A drone's washing lance swings on this part, which also feeds it water at 80 bar and 5.5 L/min. It enters a fixed aluminium block through a 16 mm bore, 6 mm deep, with an M12 x 1 thread below that to 21.5 mm. Water waits beneath the thread. On the block's face turns the lance's eye, 22 mm wide with a 16 mm bore. A 4 mm thrust washer, 26 mm across, lies on the eye, and 0.3 mm of end play must remain.

O-rings 16 x 1.5 seal in the block and on both sides of the eye's middle, where the water must come out at any angle over 90 degrees. The joint is tightened to 25 N m. Sixty a year.

One hollow shoulder bolt can be hinge pin, pipe and fastener. Turned from 316 stainless, it withstands standing water and gives the O-rings a smooth surface.

The shank is 15.95 mm across and 32.3 mm long: 4 + 22 + 0.3 + 6. Its end is drawn tight on the floor of the block's bore, so the head can't squeeze the eye and the end play stays. A tapered end passes the O-rings.

Water enters a 5 mm bore at the tip and leaves through a 4 mm cross hole, open on both sides. There the shank narrows to 13 mm over a 5 mm width. This ring of water meets the eye's passage at every angle.

Pressure on the 16 mm seal pushes the bolt out with 1.6 kN. Tightening gives about 25 / (0.2 x 0.012) = 10.4 kN, so the shoulder stays seated. The 10.5 mm relief above the thread then carries about 155 MPa in tension. Some 13 N m of the torque also passes through it and adds 60 MPa of shear: together √(155² + 3 x 60²) = 187 MPa. Annealed 316 yields from about 205 MPa, and a greasy thread would use up that margin, so the bolt must be turned from cold-drawn 316 bar with a yield strength of at least 350 MPa.

A 24 mm flange bears on the washer, under a 19 mm hexagon.

The model, in CadQuery:

```python
"""Pivot bolt. Hollow shoulder bolt: water goes in at its tip and out at its waist. It points down z from the face under its head."""

import math
import cadquery as cq

spigot_play = 0.05
eye_w = 22
eye_bore = 16
block_socket = 6
cheek_t = 4
eye_end_play = 0.3
bolt_flange_d, bolt_flange_t, bolt_hex, bolt_head, bolt_l = 24, 3, 19, 9, 46
bolt_seat = eye_w / 2 + cheek_t + eye_end_play
bolt_shank, bolt_lead_in = bolt_seat + eye_w / 2 + block_socket, (0.5, 1.4)  # its end is drawn tight on the floor of the block's socket
bolt_waist_d, bolt_waist_w, bolt_waist_flank = 13, 5, 2.5
bolt_thread, bolt_relief_d, bolt_relief_w, bolt_cross_hole, bolt_bore_l, passage = (12, 1), 10.5, 2, 4, 34, 5

shank, waist, thread = (eye_bore - spigot_play) / 2, bolt_waist_d / 2, bolt_thread[0] / 2
above, below, relief = bolt_waist_w / 2 - bolt_seat, -bolt_waist_w / 2 - bolt_seat, bolt_shank + bolt_relief_w

bolt = (
    cq.Workplane("XZ")
    .polyline([(0, bolt_flange_t), (bolt_flange_d / 2, bolt_flange_t), (bolt_flange_d / 2, 0), (shank, 0),
               (shank, above + bolt_waist_flank), (waist, above), (waist, below), (shank, below - bolt_waist_flank),
               (shank, bolt_lead_in[1] - bolt_shank), (shank - bolt_lead_in[0], -bolt_shank),
               (bolt_relief_d / 2, -bolt_shank), (bolt_relief_d / 2, -relief), (thread, -relief),
               (thread, 0.7 - bolt_l), (thread - 0.7, -bolt_l), (0, -bolt_l)])
    .close()
    .revolve(360, (0, 0), (0, 1))
)
head = cq.Workplane("XY").polygon(6, bolt_hex / math.cos(math.radians(30))).extrude(bolt_head)
bore = cq.Workplane("XY", origin=(0, 0, -bolt_l)).circle(passage / 2).extrude(bolt_bore_l)
cross_hole = cq.Workplane("YZ", origin=(shank, 0, -bolt_seat)).circle(bolt_cross_hole / 2).extrude(-eye_bore)

result = bolt.union(head).cut(bore).cut(cross_hole)
```
